A ring is needed between the oil-filled handle of a glass cutter and the metal nose screwed into it. It closes the joint against oil, together with sealant in the thread, and gives the nose a firm seat.

- Handle end: 12 mm outside, with a countersink 11.6 mm across at the end face that slopes 30° from the face and runs into an M10 × 1 thread.
- Nose: its M10 × 1 male thread passes through the ring. Its flat shoulder, 11.3 mm across inside a small chamfer, clamps it.
- The ring may hold the shoulder up to 2 mm off the handle.
- Scoring puts 44 N along the axis and 1.1 N·m of bending through the joint.
- Light cutting oil, 5 to 40 °C. It is seen as a dark line round the tool.
- Yearly need: 200,000.

The joint must seal yet not rock, so the ring has to be hard but able to bed into a metal cone. Acetal does both, resists oil and can be moulded black to size in one shot.

The flange is 1 mm thick and 12.4 mm across, 0.2 mm proud of the handle all round, with its outer front edge rounded at 0.2 mm. Behind it a cone of 11.6 mm and 30° fills the handle's countersink and centres the ring. The 10.1 mm bore clears the M10 thread.

The shoulder bears on a band from 10.1 to 11.3 mm, about 20 mm². There 44 N is 2 MPa. If the ring took all the bending as well, it would see another 21 MPa, which acetal stands. There is no undercut, so the mould parts simply at the edge that meets the handle.

The model, in FreeCAD:

```python
"""Bush."""

from math import radians, tan

import FreeCAD as App
import Part
from FreeCAD import Vector

THREAD_D = 10
MOUTH_D, MOUTH_SLOPE = 11.6, 30  # the handle's countersink seats the ring and wedges it inward
FLANGE_D, FLANGE_T = 12.4, 1
BUSH_BORE = THREAD_D + 0.1
EDGE = 0.2
MOUTH_DEPTH = (MOUTH_D - BUSH_BORE) / 2 * tan(radians(MOUTH_SLOPE))  # to the bore

outline = Part.makePolygon([
    Vector(FLANGE_D / 2 - EDGE, 0, FLANGE_T),
    Vector(BUSH_BORE / 2, 0, FLANGE_T),
    Vector(BUSH_BORE / 2, 0, -MOUTH_DEPTH),
    Vector(MOUTH_D / 2, 0, 0),
    Vector(FLANGE_D / 2, 0, 0),
    Vector(FLANGE_D / 2, 0, FLANGE_T - EDGE),
])
bend = EDGE * (1 - 0.5 ** 0.5)
rounding = Part.Arc(
    Vector(FLANGE_D / 2, 0, FLANGE_T - EDGE),
    Vector(FLANGE_D / 2 - bend, 0, FLANGE_T - bend),
    Vector(FLANGE_D / 2 - EDGE, 0, FLANGE_T),
).toShape()

profile = Part.Face(Part.Wire(outline.Edges + [rounding]))
result = profile.revolve(Vector(0, 0, 0), Vector(0, 0, 1), 360)
Part.show(result)
```
